- Carries a robot's forearm in the elbow and turns it about its length, with a loom passing through.
- Datum: the forearm's rear face, z 0; z runs back into the elbow.
- Forearm: 19.2 mm pilot bore; six M3 threads on radius 14, screwed from the elbow side.
- Two bearings, 17 × 26 × 5, at z 7 to 12 and 50.5 to 55.5; the front one must be held endways on the shaft. Inner rings are 19.9 mm outside.
- Drive pulley between them: bore 17, M4 set screw at z 33.
- Loom guide: 11.8 mm shank, glued into the rear end.
- Elbow: 38 mm recess round the front, up to z 4.6.
- Bending 3.7 N m from forearm, wrist and 1 kg payload; torque 2.1 N m.
- 200 a year.

The loom guide sets the bore at 12 mm and the bearings the outside at 17 mm, so 2.5 mm of wall is what there is. It is plenty: at the retaining groove, 3,700 / (π × (16.2⁴ − 12⁴) / (32 × 16.2)) = 13 MPa. Steel would only add weight to the arm. 7075-T6 turns cleanly and resists the set screw's bite.

The front flange is 36 mm across and 4 mm thick, inside the elbow's recess, with six countersunk holes so that the heads stay clear. A 19 mm spigot, 2 mm long, centres the forearm.

Behind the flange a 19 mm shoulder touches only the front bearing's inner ring, and a circlip groove at z 12 holds the bearing from the other side. The rear bearing slides on last, so the journal is one diameter to its end at z 56. A milled flat, 7 mm long and 0.5 mm deep, gives the pulley's screw a seat that passes the torque.

The part in FreeCAD (millimetres):

```python
"""Roll shaft."""

import math
import FreeCAD as App
import Part
from FreeCAD import Vector


def circle_of(radius, count=4, first=45, centre=(0, 0)):
    turns = [math.radians(first + 360 * k / count) for k in range(count)]
    return [(centre[0] + radius * math.cos(a), centre[1] + radius * math.sin(a)) for a in turns]


CAP, BUTTON, SUNK = "ISO4762", "ISO7380", "ISO10642"
HEADS = {CAP: {3: (5.5, 3, 2.5), 4: (7, 4, 3)}, BUTTON: {3: (5.7, 1.65, 2), 4: (7.6, 2.2, 2.5)}, SUNK: {3: (6.72, 1.86, 2), 4: (8.96, 2.48, 2.5)}}  # diameter, height, key
CLEARANCE = {3: 3.4, 4: 4.5}
BEARINGS = {6805: (25, 37, 7, 28.8), 6803: (17, 26, 5, 19.9), 608: (8, 22, 7, 12.5), 698: (8, 19, 6, 11.5), 688: (8, 16, 5, 10.6), 685: (5, 11, 5, 6.9), 624: (4, 13, 5, 6.9)}  # bore, outside, width, over the inner ring
FLAT = 0.5


ROLL_BEARINGS, ROLL_START, ROLL_FLANGE, ROLL_BORE, NECK_D, NECK_X, NECK_BORE = (23.5, 67), 23, 4, 12, 36, 79, 19
ROLL_HOLES = circle_of(14, 6, 30)


def block(xs, ys, zs):
    return Part.makeBox(*(abs(b - a) for a, b in (xs, ys, zs)), Vector(min(xs), min(ys), min(zs)))


def turned(profile):
    """Revolves a profile of (radius, height) about the z axis."""
    points = [Vector(r, 0, z) for r, z in profile]
    face = Part.Face(Part.makePolygon(points + points[:1]))
    return face.revolve(Vector(0, 0, 0), Vector(0, 0, 1), 360)


def screw_holes(d, grip, spots):
    """Clearance holes with a countersink, from z = 0 up to the head's face at grip."""
    head, high, _ = HEADS[SUNK][d]
    holes = []
    for x, y in spots:
        holes.append(Part.makeCylinder(CLEARANCE[d] / 2, grip, Vector(x, y, 0)))
        holes.append(Part.makeCone(d / 2, head / 2, high, Vector(x, y, grip - high)))
    return holes


def hollow(profile, bore):
    return turned([(bore / 2, profile[0][1]), *profile, (bore / 2, profile[-1][1])])


ROLL_SHOULDER, ROLL_CLIP, ROLL_FLAT = NECK_X - ROLL_BEARINGS[1] - 5, NECK_X - ROLL_BEARINGS[1], (29.5, 36.5)
SMALL_JOURNAL = BEARINGS[6803][0] / 2
SMALL_SHOULDER = 9.5
ROLL_GROOVE = (16.2, 1.1)
ROLL_SHAFT = [(SMALL_JOURNAL - 0.5, NECK_X - ROLL_START), (SMALL_JOURNAL, NECK_X - ROLL_START - 0.5), (SMALL_JOURNAL, ROLL_SHOULDER), (SMALL_SHOULDER, ROLL_SHOULDER), (SMALL_SHOULDER, ROLL_FLANGE),
              (NECK_D / 2, ROLL_FLANGE), (NECK_D / 2, 0), (NECK_BORE / 2, 0), (NECK_BORE / 2, -1.6), (NECK_BORE / 2 - 0.4, -2)]

shaft = hollow(ROLL_SHAFT, ROLL_BORE)
root, flank = ROLL_GROOVE[0] / 2, ROLL_CLIP + ROLL_GROOVE[1]
shaft = shaft.cut(turned([(root, ROLL_CLIP), (9, ROLL_CLIP), (9, flank), (root, flank)]))  # DIN 471 groove for 17
shaft = shaft.cut(block((-9, 9), (SMALL_JOURNAL - FLAT, 9), ROLL_FLAT))
shaft = shaft.cut(screw_holes(3, ROLL_FLANGE, ROLL_HOLES))

result = shaft
Part.show(result)
```
